Rollers guide the moving stages of a forklift mast, and each needs an axle stub on the back of its stage. Measure outward from that back face; the steel behind it is at least 16 mm thick.

The roller is sealed, with a 40 mm bore, 97.6 mm outside and 30 mm wide. Its outer face has a recess 6.3 mm deep round the bore. It runs inside a channel whose flanges begin at 4 mm and whose web is at 38 mm. A 1 mm shim and a 7 mm bronze pad, held by one central M6 countersunk screw, keep the roller on and rub on the web.

Each roller takes up to 15 kN across its axis, mostly standing still or rolling slowly. Position matters: the stages must run parallel. 1,800 a year.

The roller must lie wholly inside the channel, so a collar 6 mm high holds it 2 mm past the flanges' edges. The stub is turned from S355, which welds well to the stage.

A spigot 17.9 mm across and 6 mm long drops into a drilled hole and places the stub before welding. The collar is 52 mm across, with a 2 mm bevel at its foot for the weld. At the collar's face, 15 kN × 15 mm over a 40 mm round gives 36 MPa.

The seat is ground to k6, about 40.01 mm, so the roller's inner ring can't creep. It ends 29.6 mm from the stage, 0.1 mm short of the floor of the roller's recess, so shim and pad clamp the ring and not the stub. The M6 thread is 16 mm deep. The pad's face then comes to 37.7 mm, which leaves 0.3 mm to the web for shimming.

CAD program (build123d, mm):

```python
"""Mast stub."""

from math import radians, sin, tan
from build123d import *

COLLAR, STUB_PILOT = 6, (18, 6, 7)  # a stub's spigot: across, long, and the depth of its hole
ROLLER_TIGHT = 0.012  # the rollers' seats are k6 to ISO 286
ROLLER_RECESS = 6.3
MAST_ROLLER = (40, 97.6, 30)
X, Y, Z = Vector(1, 0, 0), Vector(0, 1, 0), Vector(0, 0, 1)
CUT = Mode.SUBTRACT
PITCH = {3: 0.5, 4: 0.7, 5: 0.8, 6: 1, 8: 1.25, 10: 1.5, 12: 1.75, 16: 2, 20: 2.5}


def outline(corners):
    """A face through corners (u, v), or (u, v, radius) where they are rounded."""
    spans, edges = [], []
    for k, (u, v, *radius) in enumerate(corners):
        here = Vector(u, v)
        if radius:
            a, b = ((Vector(*corners[n % len(corners)][:2]) - here).normalized() for n in (k - 1, k + 1))
            r, half = radius[0], radians(a.get_angle(b)) / 2
            spans.append((here + a * (r / tan(half)), here + (a + b).normalized() * (r / sin(half) - r), here + b * (r / tan(half))))
        else:
            spans.append((here,))
    for span, following in zip(spans, spans[1:] + spans[:1]):
        if len(span) == 3:
            edges.append(Edge.make_three_point_arc(*span))
        if (following[0] - span[-1]).length > 1e-5:
            edges.append(Edge.make_line(span[-1], following[0]))
    return Face(Wire(edges))


def plane_across(axis, place=0):
    return Plane.YZ.offset(place) if axis is X else Plane.XZ.offset(-place) if axis is Y else Plane.XY.offset(place)


def plate(sketch, axis, ends, mode=Mode.ADD):
    faces = sketch if isinstance(sketch, list) else [sketch]
    extrude([plane_across(axis, min(ends)) * face for face in faces], amount=abs(ends[1] - ends[0]), dir=axis, mode=mode)


def rounds(spots, d, axis, ends, mode=Mode.ADD):
    plate([Pos(*spot) * Face(Wire.make_circle(d / 2)) for spot in spots], axis, ends, mode)


def holes(spots, d, axis, ends):
    rounds(spots, d, axis, ends, CUT)


def blind_threads(spots, d, axis, ends, pitch=None):
    """Tapped from ends[0] to ends[1], and drilled three pitches deeper."""
    pitch = pitch or PITCH[d]
    holes(spots, d, axis, ends)
    holes(spots, round(d - pitch, 1), axis, (ends[1], ends[1] + 3 * pitch * (1 if ends[1] > ends[0] else -1)))


def turned(profile, mode=Mode.ADD):
    """Revolves corners (radius, height) about z."""
    revolve(Plane.XZ * outline(profile), Axis.Z, mode=mode)


def stub_spigot():
    r, long = STUB_PILOT[0] / 2 - 0.05, STUB_PILOT[1]
    return [(0, -long), (r - 0.5, -long), (r, 0.5 - long), (r, 0)]


roller = MAST_ROLLER
grinding = 0

with BuildPart() as p:
    r, rim, top = (roller[0] + ROLLER_TIGHT) / 2 + grinding, roller[0] / 2 + 6, COLLAR + roller[2] - ROLLER_RECESS - 0.1
    turned([*stub_spigot(), (rim - 2, 0), (rim, 2), (rim, COLLAR), (r, COLLAR), (r, top - 1 - grinding), (r - 1 - grinding, top), (0, top)])
    blind_threads([(0, 0)], 6, Z, (top, top - 16))

result = p.part
```
